The body of a van's floating rear caliper holds the piston and parking mechanism, reaches over the disc and pulls the outer pad. From the cylinder's axis and flat rear face, M8 guide bolts lie 71.5 mm left and 80.5 mm right; the axle is 120 mm up and 4.5 mm right; the retracted piston's face is 95 mm forward, followed by 52 mm of pads and 285 mm disc. Inside go a 47.92 mm piston with square seal and boot, a 15 mm shaft with a 17 mm bush, a 15 x 2 O-ring and a back-up ring, a 28 mm thrust bearing, a sliding plate with three 13.7 mm lugs at 13 mm radius, and a 45 mm circlip; outside, a dust seal on the 30 mm nose, an M10 x 1 hose and bleed screw, and a bracket on two M6 screws at 28.5 mm radius, 30° either side of upright. It sees 160 bar, 25 kN of parking thrust from 1,000 N at the cable, and road salt; yearly need 20,000.

One piece has to carry the 29 kN that 160 bar puts on the 48 mm bore from cylinder to fingers, so I cast it whole in ductile iron EN-GJS-600-3, in sand, and zinc plate it against salt. The mould parts through the axis and both ears; a core forms the throat.

The fingers' faces stand 147.5 mm forward, which leaves 52.5 mm for pads and disc. The bridge's inside follows a 147 mm arc about the axle, at least 4.5 mm clear of the disc, with roots of 10 mm at the cylinder and 6 mm at the fingers. A 55 mm gap between the fingers lets boring tools reach the 48 mm bore.

Around the 54 mm seal groove 5 mm of wall remains, at about 95 MPa of hoop stress. The lug slots are plunge-milled at 14 mm. The ears are faced to 12 mm and drilled 9 mm for the M8 bolts. A window and a hollow in the bridge save iron.

The part in CadQuery (millimetres):

```python
"""Housing."""

import math
import cadquery as cq

MID = 4.5  # the bridge and the ears stand this far off the cylinder
STOCK, DRAFT = 1.5, 2
NOSE_Y, NOSE_D = -6, 30
MOUTH_Y, FINGER_Y, FRONT_Y = 88, 147.5, 169
BARREL = [(0, -12), (16.5, -12), (17.5, 1, 2), (23, 1, 3), (26, 23, 8), (31.5, 34, 8), (32, 73, 4), (37, 78, 4), (37, 86, 3), (33, 92), (0, 92)]
RIM_Z, WAIST_Z, BACK_Z, BACK_R = -16.5, -22, -48.5, 100  # back of the bridge
BRIDGE_END, CHIN_Z = 156, -30  # the front slopes back from here
BRIDGE_PLAN = [(20, 68, 8), (56, 84, 8), (64.5, 97, 14), (64.5, 149, 14), (49, BRIDGE_END, 16)]
BRIDGE_SOLE = [(16, 82, 6), (32, 89, 6), (36, 103, 12), (37, 141, 8), (30, BRIDGE_END - 8, 6)]
HAUNCH = {54: [(29.5, -2), (28, -13), (21, -21), (8, -29)], 85: [(36, -3), (50, -17), (44, -28), (16, -44)]}  # from the cylinder into the bridge: half sections at y
FINGER_SIDE = [(52.5, BACK_Z - 5), (54, WAIST_Z, 40), (52, 4, 3), (45, 4, 3), (42.5, 18.5, 3)]
FOOT_AT, FOOT = (45, 144.5), [(0, -14), (7, -14), (14.5, -5.5), (14, -1), (10, 3, 10), (7, 12), (0, 12)]  # blends each finger's outer root into the rim
GAP_R, CROWN_R, BOW_R = 27.5, 75, 300  # between the fingers; their outer face in side view and in plan
GAP_MOUTH = (30, 8)  # the gap flares toward the pads: radius, depth
CHANNEL_R, WINDOW = 32, (123, 26, 28)  # room for the boot; pad inspection window: y, width, length
HOLLOW_R, HOLLOW_Z = 19, -38  # round the window, where the bridge neither pulls nor pushes
LEDGE_Z, LEDGE_R, ROOT_R, MOUTH_ROOT_R = -27, 147, 6, 10  # the arc that clears the pads, and its roots at fingers and cylinder
RECESS = (105.5, 139, 53.5, 1.5, 6)  # for the disc's rim: from, to, half width, depth, run-out
EAR_SPAN, EAR_D, EAR_Y, EAR_T, EAR_HOLE, SPOT_D = 152, 23, 33, 12, 9, 25  # holes for M8 guide pin bolts
EARS = [(MID + side * EAR_SPAN / 2, 0) for side in (-1, 1)]
NUB = (16.5, 8)  # lug on the right ear: reach, half height
LEFT_ARM = [(-16, 27, 58, -22, 18), (-28, 29.5, 53, -17, 15), (-39, 32, 48, -10.5, 10.5), (-50, 33.5, 45.5, -6.5, 7.5), (-61, 34, 44.5, -5.5, 7), (-72, 34, 44.5, -5.5, 7)]
RIGHT_ARM = [(12, 27, 72, -24, 21), (26, 28, 66, -23, 20), (38, 30.5, 57, -19.5, 19), (50, 32.5, 49, -12.5, 16), (61, 34, 45.5, -7, 14), (72, 34, 44.5, -6.5, 12.5), (81, 34, 44.5, -6.5, 11)]
HEEL_PLAN, HEEL_Z = [(33, 2.5, 7), (35, 30, 5), (20, 35, 6)], (-27, -17)  # the ledge under the cylinder's rear
PIP = (11.5, 75, 7, 14, 35.5)  # lug on the cylinder: x, y, width, length, top
BOLT_R, BOLT_ANGLE, BOLT_DEPTH, PAD_R = 28.5, 30, 15, 7  # M6 bracket screws
BOLTS = [(side * BOLT_R * math.sin(math.radians(BOLT_ANGLE)), BOLT_R * math.cos(math.radians(BOLT_ANGLE))) for side in (-1, 1)]
PORT_D = 10
PORT_DRILL = 9
INLET, INLET_BOSS, INLET_MOUTH, INLET_THREAD, INLET_DEPTH = (2.5, -27.5), 9, (10.5, 1), 8, 10  # ISO 4038 flare port
INLET_WAY, INLET_REACH, INLET_RIB = 3.3, 38.5, (7, 46)  # the drilling to the bore, and its rib: radius, length
SCALLOP_D, SCALLOP_OFF, SCALLOP_W = 40, 7.5, 3.5  # opens that drilling to the bore's end
BLEED_Y, BLEED_RISE, BLEED_R, BLEED_BOSS = 36, 16, 51, 10
BLEED_THREAD, BLEED_DEPTH, BLEED_WAY, POINT = 12, 16, 3, 118
BORE, CORED_D, LEAD_IN, LEAD_ANGLE = 48, 43, 0.5, 30
SHAFT_HOLE = 15.1
BUSH_D = 17
BUSH_L = 8
BUSH_Y = NOSE_Y + LEAD_IN
GLAND_D = 18.2
GLAND_L = 4.1
FLOOR_Y, CAVITY_D = 8.5, 32
GLAND_Y = FLOOR_Y - GLAND_L
LUG_R = 13
LUG_D = 14
LUG_Y = 20.5
LUGS = 3
STEP_Y, STEP_D = 29, 45
HOUSING_CLIP = dict(groove=47.5, slot=1.85, thick=1.75, lug=6.2, width=4.3, gap=7.5, margin=3.8)  # DIN 472 45 x 1.75
CLIP_Y = 30.5
BORE_Y = CLIP_Y + HOUSING_CLIP["slot"] + HOUSING_CLIP["margin"]
SEAL_Y, SEAL_GROOVE_D, SEAL_GROOVE_W, ROLL_BACK = 72, 54, 4, 0.6
BOOT_Y, BOOT_GROOVE_D, BOOT_GROOVE_W, BOOT_MOUTH_D = 81, 64, 4, 61


def lean(height, angle=DRAFT):
    return abs(height) * math.tan(math.radians(angle))


def outline(points, plane="XY", offset=0):
    """A face through (x, y) or (x, y, corner radius), on a workplane."""
    face = cq.Face.makeFromWires(cq.Wire.makePolygon([cq.Vector(*p[:2]) for p in points], close=True))
    for x, y, *radius in points:
        if radius:
            corner = min(face.Vertices(), key=lambda v: (v.Center() - cq.Vector(x, y)).Length)
            face = face.fillet2D(radius[0], [corner])
    work = cq.Workplane(plane).workplane(offset=offset)
    return work.newObject([face.moved(work.plane.location)])


def both_sides(half, middle=MID):
    return [(middle + x, *rest) for x, *rest in half] + [(middle - x, *rest) for x, *rest in half[::-1]]


def drafted(a, b, low, high, under=2.5, over=2.5):
    """The points of a section from a to b that leans in above and below the parting."""
    return [(a, 0), (a + lean(low), low, under), (b - lean(low), low, under), (b, 0), (b - lean(high), high, over), (a + lean(high), high, over)]


def lofted(sections, ruled=False):
    return cq.Workplane(obj=cq.Solid.makeLoft([section.val().outerWire() for section in sections], ruled))


def tapered(section, depth, angle):
    """A level section carried down by depth, its sides leaning in by the angle."""
    rim = section.val().outerWire()
    foot = rim.offset2D(-lean(depth, angle), "intersection")[0].moved(cq.Location((0, 0, -depth)))
    return cq.Workplane(obj=cq.Solid.makeLoft([rim, foot]))


def above(part, origin, normal):
    """What lies on the normal's side of a plane."""
    return part.cut(cq.Workplane(cq.Plane(origin, (1, 0, 0), normal)).rect(400, 400).extrude(-400))


def turned(profile, at=cq.Location()):
    """A profile of (radius, z) revolved about z, then placed."""
    return cq.Workplane(obj=outline(profile, "XZ").revolve(360, (0, 0, 0), (0, 1, 0)).val().moved(at))


def drilled(at, *steps):
    """A hole down from z = 0, in steps of (diameter, depth), that ends in the drill's point."""
    profile, top = [(0, 0)], 0
    for d, depth in steps:
        profile += [(d / 2, -top), (d / 2, -depth)]
        top = depth
    return turned(profile + [(0, -top - lean(d / 2, 90 - POINT / 2))], at)


def on_axis(y, x=0, z=0):
    """Stands a piece with its z along the cylinder."""
    return cq.Location((x, y, z), (1, 0, 0), -90)


def from_rear(y, x=0, z=0):
    """Stands a piece with its z toward the rear."""
    return cq.Location((x, y, z), (1, 0, 0), 90)


BLEED_OUT = cq.Vector(-math.cos(math.radians(BLEED_RISE)), 0, math.sin(math.radians(BLEED_RISE)))
BLEED_PORT = cq.Location(cq.Plane(cq.Vector(0, BLEED_Y, 0) + BLEED_OUT * BLEED_R, (0, 1, 0), BLEED_OUT))
SCALLOP_AT = (cq.Vector(*INLET).normalized() * SCALLOP_OFF).toTuple()[:2]
LEAD_L = lean(LEAD_IN, 90 - LEAD_ANGLE)


def round_back(radius):
    """The cylinder that rounds the back of bridge and fingers."""
    return cq.Workplane("XZ", origin=(MID, 200, BACK_Z + BACK_R)).circle(radius).extrude(400)


def bridge():
    plan = outline(both_sides(BRIDGE_PLAN), "XY", WAIST_Z)
    sole = outline(both_sides(BRIDGE_SOLE), "XY", BACK_Z - 2)
    part = lofted([plan, sole], ruled=True).intersect(round_back(BACK_R))
    part = part.faces("<Z").edges().fillet(7)
    part = part.union(plan.extrude(RIM_Z - WAIST_Z, taper=DRAFT))
    part = part.faces(">Z").edges().fillet(2.5)
    gap = outline([GAP[0][:2], *GAP[1:3], GAP[3][:2]], "XZ", -FRONT_Y).extrude(FRONT_Y - WINDOW[0])
    return part.cut(gap)


def haunch():
    sections = [outline(both_sides(half, 0), "XZ", -y) for y, half in HAUNCH.items()]
    return lofted(sections, ruled=True).union(sections[-1].extrude(max(HAUNCH) - MOUTH_Y - MOUTH_ROOT_R - 2))


FINGER_TIP = FINGER_SIDE[-1][1]
GAP = both_sides([(GAP_R + lean(FINGER_TIP), FINGER_TIP, 2.5), (GAP_R - lean(GAP_R), -GAP_R, GAP_R - 1)], 0)


def fingers():
    side = both_sides(FINGER_SIDE)
    crown = (
        cq.Workplane("YZ", origin=(MID, 0, 0))
        .moveTo(FRONT_Y - CROWN_R, WAIST_Z)
        .circle(CROWN_R)
        .revolve(360, (FRONT_Y - BOW_R, 0, 0), (FRONT_Y - BOW_R, 1, 0))
    )
    part = (
        outline(side[:5] + GAP + side[5:], "XZ", -FRONT_Y - 1)
        .extrude(FRONT_Y + ROOT_R + 3 - FINGER_Y)
        .intersect(round_back(BACK_R - 0.5))
        .edges("|Y")
        .filter(lambda e: e.Center().z < WAIST_Z - 10)
        .fillet(8)
        .intersect(crown)
    )
    part = part.faces("%TORUS").edges().fillet(2)
    part = above(part, (0, FRONT_Y, CHIN_Z), (0, -1, 1))
    for at in both_sides([(*FOOT_AT, RIM_Z)]):
        part = part.union(turned(FOOT, cq.Location(at)))
    return part


def arm(rows):
    return lofted([outline(drafted(y0, y1, low, high, over=0.36 * (y1 - y0)), "YZ", x) for x, y0, y1, low, high in rows])


def heel():
    low, high = HEEL_Z
    plan = outline(both_sides(HEEL_PLAN), "XY", WAIST_Z)
    part = plan.extrude(high - WAIST_Z, taper=2 * DRAFT).union(tapered(plan, WAIST_Z - low, 2 * DRAFT))
    part = above(part, (0, HEEL_PLAN[0][1], low + 0.1), (0, -0.15, 1))
    part = part.faces().filter(lambda f: f.normalAt().z < -0.9).edges().fillet(2)
    return part.faces(">Z").edges().fillet(4)


def trimmed(shape, y0, y1):
    """What lies between y0 and y1, with draft on both ends."""
    return outline(drafted(y0, y1, -60, 60, 1, 1), "YZ", -120).extrude(240).intersect(shape)


def blended(body, *limbs):
    """Joins each (limb, fillet radius) to the body."""
    for limb, radius in limbs:
        old = cq.Compound.makeCompound(body.edges().vals() + limb.edges().vals())
        seam = body.union(limb).edges().filter(lambda e: old.distance(cq.Vertex.makeVertex(*e.positionAt(0.5).toTuple())) > 1e-3)
        body = seam.fillet(radius)
    return body


def pip():
    x, y, width, length, top = PIP
    part = cq.Workplane("XY", origin=(x, y, top - 10)).slot2D(length + 2, width + 2, 90).extrude(10, taper=3 * DRAFT)
    return part.faces(">Z").edges().fillet(2.5)


def nub():
    reach, half = NUB
    points = [(EARS[1][0] + x, *rest) for x, *rest in ((0, -half - 2), (reach - 1, -half, 4), (reach, 0, 9), (reach - 1, half, 4), (0, half + 2))]
    part = outline(points, "XZ", -EAR_Y - 2).extrude(4 - EAR_T)
    return part.faces("|Y").edges().filter(lambda e: e.Center().x > EARS[1][0] + 1).fillet(2)


def bracket_pad():
    x, z = BOLTS[1]
    part = outline(both_sides([(x + PAD_R + 2, 0), (x + PAD_R, z + PAD_R - 1, PAD_R - 1)], 0), "XZ", 5).extrude(-27.5)
    part = part.faces(">Y").edges().filter(lambda e: e.Center().z > 1).fillet(5)
    return trimmed(part, -STOCK - 1, 80)


def throat():
    """What the sand core keeps free: the room for pads and disc, and the bore."""
    y0, y1, half, depth, run_out = RECESS
    ledge, cast_r = on_axis(0, MID, LEDGE_Z + LEDGE_R), LEDGE_R - STOCK
    at_root = STOCK + 1.2  # the faces lean with the draft, and keep their stock at the top
    at_axis = at_root - lean(cast_r, DRAFT / 2)
    recess = tapered(outline(both_sides([(half, y0 - run_out), (half, y1 + run_out)]), "XY", RIM_Z + 3), 20, 5 * DRAFT)
    recess = recess.intersect(turned([(0, y0 - run_out / 2), (LEDGE_R - depth, y0 - run_out / 2), (LEDGE_R + depth, y0 + run_out / 2, 10), (LEDGE_R + depth, y1 - run_out / 2, 10),
                                      (LEDGE_R - depth, y1 + run_out / 2), (0, y1 + run_out / 2)], ledge))
    room = turned([(0, MOUTH_Y + at_axis), (cast_r, MOUTH_Y + at_root, MOUTH_ROOT_R - STOCK), (cast_r, FINGER_Y - at_root, ROOT_R - STOCK), (0, FINGER_Y - at_axis)], ledge)
    core = turned([(0, STEP_Y + 3), (CORED_D / 2 - 1, STEP_Y + 3, 6), (CORED_D / 2, MOUTH_Y + at_root), (BOOT_MOUTH_D / 2 - 0.5, MOUTH_Y + at_root), (CHANNEL_R, MOUTH_Y + 8, 10), (CHANNEL_R, WINDOW[0]), (0, WINDOW[0])], on_axis(0))
    return room.union(recess).union(core)


def gap_mouth():
    radius, depth = GAP_MOUTH
    part = outline(both_sides([(GAP_R - 0.5, 0), (GAP_R - 1.5, -GAP_R - 2, 8)], 0), "XZ", -FINGER_Y - depth).extrude(FINGER_Y - WINDOW[0])
    return part.intersect(turned([(0, -20), (radius, -20), (radius, -1), (GAP_R - 2, depth), (0, depth)], on_axis(FINGER_Y)))


def casting():
    """The housing as cast, with stock on the faces that fit."""
    eyes = [trimmed(cq.Workplane("XZ", origin=(x, 0, z)).circle(EAR_D / 2).extrude(-MOUTH_Y), EAR_Y - STOCK, EAR_Y + EAR_T + STOCK) for x, z in EARS]
    left, right = blended(arm(LEFT_ARM), (eyes[0], 1.5)), blended(arm(RIGHT_ARM), (eyes[1], 1.5), (nub(), 2))
    barrel = trimmed(turned(BARREL, on_axis(0)), NOSE_Y - STOCK - 0.5, 110)
    bleed_boss = turned([(0, 0), (BLEED_BOSS, 0, 1), (BLEED_BOSS + 0.5, -28), (0, -28)], BLEED_PORT)
    inlet_boss = turned([(0, -3), (INLET_BOSS, -3), (INLET_BOSS + 0.5, INLET_DEPTH + 6, 6), (INLET_RIB[0], INLET_DEPTH + 12, 6), (*INLET_RIB, 6), (0, INLET_RIB[1])], on_axis(0, *INLET))
    hollow = turned([(0, 0), (HOLLOW_R, 0, 3), (HOLLOW_R + 5, WAIST_Z - HOLLOW_Z), (0, WAIST_Z - HOLLOW_Z)], cq.Location((0, WINDOW[0] - 3, HOLLOW_Z)))
    y, width, length = WINDOW
    window = outline(both_sides([(width / 2, y - length / 2, 8), (width / 2, y + length / 2, 8)], 0), "XY", LEDGE_Z)
    rest = cq.Workplane().newObject([piece.val() for piece in (bracket_pad(), heel(), bridge(), haunch(), fingers())])
    return (
        blended(barrel, (left, 6), (right, 4), (pip(), 2), (bleed_boss, 3))
        .union(rest)
        .union(trimmed(inlet_boss, -STOCK - 1, 80))
        .cut(throat())
        .cut(gap_mouth())
        .cut(hollow)
        .cut(tapered(window, 25, -2 * DRAFT))
    )


def bore_profile():
    clip_end, seal_end, boot_end = CLIP_Y + HOUSING_CLIP["slot"], SEAL_Y + SEAL_GROOVE_W, BOOT_Y + BOOT_GROOVE_W
    steps = [(BUSH_D + 2 * LEAD_IN, NOSE_Y - 3, NOSE_Y), (BUSH_D, BUSH_Y, BUSH_Y + BUSH_L), (SHAFT_HOLE, BUSH_Y + BUSH_L, GLAND_Y),
             (GLAND_D, GLAND_Y, FLOOR_Y - LEAD_L), (GLAND_D + 2 * LEAD_IN, FLOOR_Y), (CAVITY_D, FLOOR_Y, STEP_Y),
             (STEP_D, STEP_Y, CLIP_Y), (HOUSING_CLIP["groove"], CLIP_Y, clip_end), (STEP_D, clip_end, BORE_Y), (BORE, BORE_Y, SEAL_Y), (SEAL_GROOVE_D, SEAL_Y, seal_end),
             (BORE + 2 * ROLL_BACK, seal_end), (BORE, seal_end + ROLL_BACK, BOOT_Y - LEAD_L), (BORE + 2 * LEAD_IN, BOOT_Y), (BOOT_GROOVE_D, BOOT_Y, boot_end), (BOOT_MOUTH_D, boot_end, MOUTH_Y + 4)]
    return [(0, steps[0][1]), *[(d / 2, y) for d, *ends in steps for y in ends], (0, steps[-1][2])]


part = casting()
part = part.cut(turned([(0, MOUTH_Y), (LEDGE_R, MOUTH_Y, MOUTH_ROOT_R), (LEDGE_R, FINGER_Y, ROOT_R), (0, FINGER_Y)], on_axis(0, MID, LEDGE_Z + LEDGE_R)))
part = part.cut(turned(bore_profile(), on_axis(0)))
part = part.cut(turned([(0, -20), (55, -20), (55, 0), (NOSE_D / 2, 0), (NOSE_D / 2, NOSE_Y), (0, NOSE_Y)], on_axis(0)))
part = part.cut(cq.Workplane("XZ", origin=(0, LUG_Y, 0)).polarArray(LUG_R, 90, 360, LUGS).circle(LUG_D / 2).extrude(LUG_Y - BORE_Y))

part = part.cut(cq.Workplane("XZ", origin=(0, EAR_Y + 2 * EAR_T, 0)).pushPoints(EARS).circle(EAR_HOLE / 2).extrude(3 * EAR_T))
for y in (EAR_Y + 2 * EAR_T, EAR_Y):
    part = part.cut(cq.Workplane("XZ", origin=(0, y, 0)).pushPoints(EARS).circle(SPOT_D / 2).extrude(EAR_T))

for at in BOLTS:
    part = part.cut(drilled(from_rear(0, *at), (6, BOLT_DEPTH), (5, BOLT_DEPTH + 3)))

part = part.cut(drilled(from_rear(0, *INLET), INLET_MOUTH, (PORT_D, INLET_THREAD), (PORT_DRILL, INLET_DEPTH)))
part = part.cut(drilled(from_rear(0, *INLET), (INLET_WAY, INLET_REACH)))
part = part.cut(cq.Workplane("XZ", origin=(SCALLOP_AT[0], BORE_Y, SCALLOP_AT[1])).circle(SCALLOP_D / 2).extrude(-SCALLOP_W))
part = part.cut(drilled(BLEED_PORT, (PORT_D, BLEED_THREAD), (PORT_DRILL, BLEED_DEPTH)))
part = part.cut(drilled(BLEED_PORT, (BLEED_WAY, BLEED_R - STEP_D / 2 + 1)))

result = part
```
